- Inside a strain-wave joint drive, this part clamps the flexible cup to the output hub and carries the inner end of the motor shaft.
- Datum: joint axis; z = 0 lies 2.5 below the cup's seat on the hub.
- Cup boss: bore 11, outside 23, upper face at z = 5.49. The hub continues the 11 bore below z = 2.5.
- Six M3 x 16 screws, class 12.9, on a 17 circle, the first at 0°; they come from the hub, end at z = 10 and go in with a sealing thread locker.
- Two 3 mm dowels on an 18.5 circle, at 90° and 270°, stand up to z = 9. They key cup to hub and must not escape.
- Shaft bearing 5 x 11 x 5, at z = 9.5 to 14.5.
- A tube of 2.5 outside turns with this part, rises on the axis from z = 2 and carries a sensor lead. A rubber bush 8.5 across fills z = 0 to 2.
- A clip on the shaft begins at z = 20.3.
- Grease must stay above. 200 a year.

The screws set the material. An M3 of class 12.9, tightened to 770 MPa, pulls 5.03 x 770 = 3.9 kN. Only 4.5 mm of its thread lies in this part, which means about 115 MPa of shear. Aluminium 7075 carries that with more than twofold margin against yield; 6061 would have far less for repeated tightening.

It is turned from bar. A 10.99 mm spigot passes through the cup's boss and 2.5 mm into the hub, and it alone centres the part. The dowel holes are therefore 3.2 mm, clear of the pins. They are 4 mm deep and blind, which shuts the pins in.

The 23 mm flange matches the cup's boss and is 9 mm thick. That leaves room for the bearing's light press seat above and a solid web below. The tube is bonded in 7 mm of that web, which also closes the grease space on the axis. The six threads run right through the flange into the grease, so the locker on the screws has to seal them. A relief under the bearing keeps its inner ring free.

The part in build123d (millimetres):

```python
"""Cup retainer."""

import math
from build123d import *

EDGE = 0.3  # lead-in on turned pieces
FIT = 0.02
CENTRING, PRESS = 0.01, 0.01  # play of the spigot in the 11 bore; interference of the bearing's seat
CUP_DOWEL_PCD = 18.5
CUP_DOWEL_CLEAR = 3.2
CUP_DOWEL_DEEP = 4
CUP_PD = 35.56
CUP_BOSS = 23
CUP_BORE = 11
CUP_PCD = 17
CUP_SCREWS = 6
CUP_WALL = 0.012 * CUP_PD
CUP_Z = 2.5  # face of the cup's boss
BOSS_TOP = CUP_Z + 7 * CUP_WALL
RETAINER_Z, RETAINER_TOP, RETAINER_ROOM_D, TUBE_Z = 0, 14.5, 8.5, 2
TUBE_D = 2.5
TUBE_SEAT_D = TUBE_D + FIT
LOW_BEARING = (5, 11, 5)
LOW_BEARING_Z = RETAINER_TOP - LOW_BEARING[2]
LOW = (Align.CENTER, Align.CENTER, Align.MIN)


def sin(degrees):
    return math.sin(math.radians(degrees))


def cos(degrees):
    return math.cos(math.radians(degrees))


def tan(degrees):
    return math.tan(math.radians(degrees))


def polar(radius, angle, z=0):
    return Vector(radius * cos(angle), radius * sin(angle), z)


def outline_of(section):
    """The section as (radius, z), with its chamfers drawn."""
    points, out = [Vector(p[0] / 2, p[1]) for p in section], []
    for k, p in enumerate(points):
        near = (points[k - 1], points[(k + 1) % len(points)])
        out += [p + (q - p).normalized() * section[k][2] for q in near] if len(section[k]) > 2 else [p]
    return [(p.X, p.Y) for p in out]


def sketch_of(section):
    with BuildSketch(Plane.XZ) as half:
        Polygon(*outline_of(section), align=None)
    return half.sketch


CUP_RETAINER = [(RETAINER_ROOM_D, RETAINER_Z), (CUP_BORE - CENTRING, RETAINER_Z, EDGE), (CUP_BORE - CENTRING, BOSS_TOP), (CUP_BOSS, BOSS_TOP, EDGE), (CUP_BOSS, RETAINER_TOP, 0.5),
                (LOW_BEARING[1] - PRESS, RETAINER_TOP, EDGE), (LOW_BEARING[1] - PRESS, LOW_BEARING_Z), (RETAINER_ROOM_D, LOW_BEARING_Z), (RETAINER_ROOM_D, LOW_BEARING_Z - 0.5),
                (TUBE_SEAT_D, LOW_BEARING_Z - 0.5), (TUBE_SEAT_D, TUBE_Z), (RETAINER_ROOM_D, TUBE_Z)]


def circle_of(pcd, count, start=0):
    return [polar(pcd / 2, start + 360 * k / count) for k in range(count)]


CUP_HOLES = circle_of(CUP_PCD, CUP_SCREWS)
CUP_DOWELS = circle_of(CUP_DOWEL_PCD, 2, 90)

with BuildPart() as retainer:
    revolve(sketch_of(CUP_RETAINER), Axis.Z)
    with Locations(*CUP_HOLES):  # M3
        Hole(3 / 2)
    with Locations(*[hole + (0, 0, BOSS_TOP) for hole in CUP_DOWELS]):
        Cylinder(CUP_DOWEL_CLEAR / 2, CUP_DOWEL_DEEP, align=LOW, mode=Mode.SUBTRACT)
        with Locations((0, 0, CUP_DOWEL_DEEP)):
            Cone(CUP_DOWEL_CLEAR / 2, 0, CUP_DOWEL_CLEAR / 2 * tan(20), align=LOW, mode=Mode.SUBTRACT)

result = retainer.part
```
